This is the large gear that drives the reducer of a robot's forearm twist.

It sits on the reducer's 55 mm input shaft, which has a 16 mm wide key standing 4 mm proud and a 62 mm shoulder. Take that shoulder as zero. The shaft's end lies 20 mm back from it, and a circlip with some land behind it must fit there as well; the supplier cuts the groove to suit you.

The mating pinion has 24 teeth of module 1.5, with a 20 degree pressure angle. Its axis is 84 mm away, and its teeth run from 1 mm beyond the shoulder to 14 mm back from it.

Peak torque on the wheel is 35 N m, in both directions, at up to 1,360 rpm. It runs in grease in a closed chamber. Yearly need: 300.

Centre distance and pinion settle the teeth: 2 x 84 / 1.5 − 24 = 88, with a pitch circle of 132 mm.

I make the wheel 13 mm wide. It then lies wholly within the pinion's 15 mm, and 7 mm of shaft remain for circlip and land. The peak tooth force is 35 / 0.066 = 530 N. On 13 mm of module 1.5 that bends the teeth with roughly 60 MPa, which is little for 16MnCr5. Case-hardening is there for wear over constant reversals.

The blank is a plain disc without a hub or recess, so it is turned, hobbed and ground between two flat faces. One face bears on the shoulder and the other on the circlip. The keyway runs right through. The key bears with 35 / 0.0275 = 1,270 N on 13 x 4 mm, or 24 MPa, so the narrow wheel needs no longer hub. The teeth are thinned by 0.075 mm for backlash.

The part in CadQuery (millimetres):

```python
"""J4 wheel. The shaft's shoulder, the brief's zero, lies at z = 255 here, and the shaft's end at z = 235."""

import math
import cadquery as cq

LEAD = 0.5  # lead-in chamfer of turned edges and bores
KEY = {55: (16, 6, 4.3)}  # DIN 6885: width, depth in the shaft, depth in the hub
BACKLASH = 0.05  # of a module, off each wheel's teeth


def polar(radius, angle):
    return (radius * math.cos(math.radians(angle)), radius * math.sin(math.radians(angle)))


module, teeth, start, end, bore = 1.5, 88, 242, 255, 55


def flank(module, teeth):
    """Radius and half angle of an involute tooth of 20 degrees, from its root to its tip."""
    pitch, angle = module * teeth / 2, math.radians(20)
    base, root, tip = pitch * math.cos(angle), pitch - 1.25 * module, pitch + module
    points = []
    for radius in (root, (2 * root + tip) / 3, tip):
        roll = math.acos(base / radius)
        points.append((radius, math.degrees((math.pi / 2 - BACKLASH) / teeth + math.tan(angle) - angle - math.tan(roll) + roll)))
    return points


def toothed(module, teeth):
    side = flank(module, teeth)
    profile = cq.Workplane("XY", origin=(0, 0, start))
    for k in range(teeth):
        rise, fall = ([polar(r, 360 * k / teeth + sign * half) for r, half in side] for sign in (-1, 1))
        profile = profile.lineTo(*rise[0]) if k else profile.moveTo(*rise[0])
        profile = (
            profile.threePointArc(rise[1], rise[2])
            .threePointArc(polar(side[-1][0], 360 * k / teeth), fall[2])
            .threePointArc(fall[1], fall[0])
        )
    return profile.close()


blank = (
    cq.Workplane("XY", origin=(0, 0, start))
    .circle(module * (teeth / 2 + 1))
    .circle(bore / 2)
    .extrude(end - start)
    .faces("|Z")
    .edges()
    .chamfer(LEAD)
)

width, _, depth = KEY[bore]
keyway = cq.Workplane("XY").box(bore / 2 + depth, width, end, centered=(False, True, False))

wheel = toothed(module, teeth).extrude(end - start).intersect(blank).cut(keyway)

result = wheel
```
